On a sprue picker, a carriage slides along two hardened 20 mm rods, 140 mm apart. This part bridges the rods and holds the air cylinder that drives the carriage. The cylinder's M22 x 1.5 nose, 16 mm long, lies midway between the rods and in their plane. An M14 x 1.5 shock absorber with a stop collar, 38 mm to the right of it, ends the carriage's travel. The fitter must be able to set the part anywhere along the rods, and it must then stay put under 220 N from the cylinder and some 200 N from the absorber. A sheet guard stands 109 mm to the right of the middle. Build 300 a year.

Setting it anywhere along the rods rules out shoulders and pins, so the bar grips by friction. It is milled from 6061-T6, 190 x 30 x 25 mm.

Each rod bore is slit outward to the bar's end by a 2 mm cut, and one M6 screw, 17 mm outside the rod's axis, closes it. The screw passes clear through the upper half and threads into the lower, so no nut is needed.

The 25 mm thickness gives the cylinder's nose its full 16 mm of thread and keeps the bar square on the rods. The 30 mm height leaves 4 mm above and below the 22 mm hole. That is the weakest section: 220 x 140 / 4 = 7,700 N mm over 833 mm³ is 9 MPa.

The absorber screws through its own M14 x 1.5 hole, so its stop can be set finely after the bar is clamped. The bar ends 14 mm short of the guard.

The part in OpenSCAD (millimetres):

```openscad
// Crossbar.

$fn = 96;

LEAD_IN = 0.5;
CLEAR_M6 = 6.6;
ROD_D = 20;
ROD_X = 70;
CROSSBAR_X = 95;
CROSSBAR_T = 25;
CROSSBAR_H = 30;
PINCH_X = 17;
SLIT = 2;
KICK_CYLINDER_NOSE = 22;
DAMPER_D = 14;
FRONT_DAMPER_X = 38;
eps = 0.01;

// A place at point whose +z looks along +y.
module on_back(point) {
    translate(point) rotate([-90, 0, 0]) children();
}

module drilled(d, depth) {
    translate([0, 0, -depth]) cylinder(h = depth + eps, d = d);
}

// A reamed or bored hole with its lead-in.
module seat(d, depth) {
    drilled(d, depth);
    translate([0, 0, -LEAD_IN - eps])
        cylinder(h = LEAD_IN + 2 * eps, r1 = d / 2 - eps, r2 = d / 2 + LEAD_IN + eps);
}

// The slit and the M6 screw hole that clamp a piece on the rod at x.
module pinch(x, way, thickness, height, end) {
    on_back([x, 0, 0]) seat(ROD_D, thickness + eps);
    translate([min(x, end + way), -thickness - eps, -SLIT / 2])
        cube([abs(end + way - x), thickness + 2 * eps, SLIT]);
    translate([x + way * PINCH_X, -thickness / 2, height / 2]) {
        drilled(CLEAR_M6, height / 2);
        drilled(6, height + eps);
    }
}

module crossbar() {
    difference() {
        rotate([90, 0, 0])
            linear_extrude(CROSSBAR_T)
                offset(r = 2) offset(delta = -2)
                    square([2 * CROSSBAR_X, CROSSBAR_H], center = true);
        for (way = [-1, 1])
            pinch(way * ROD_X, way, CROSSBAR_T, CROSSBAR_H, way * CROSSBAR_X);
        for (hole = [[0, KICK_CYLINDER_NOSE], [FRONT_DAMPER_X, DAMPER_D]])
            on_back([hole[0], 0, 0]) drilled(hole[1], CROSSBAR_T + eps);
    }
}

crossbar();
```
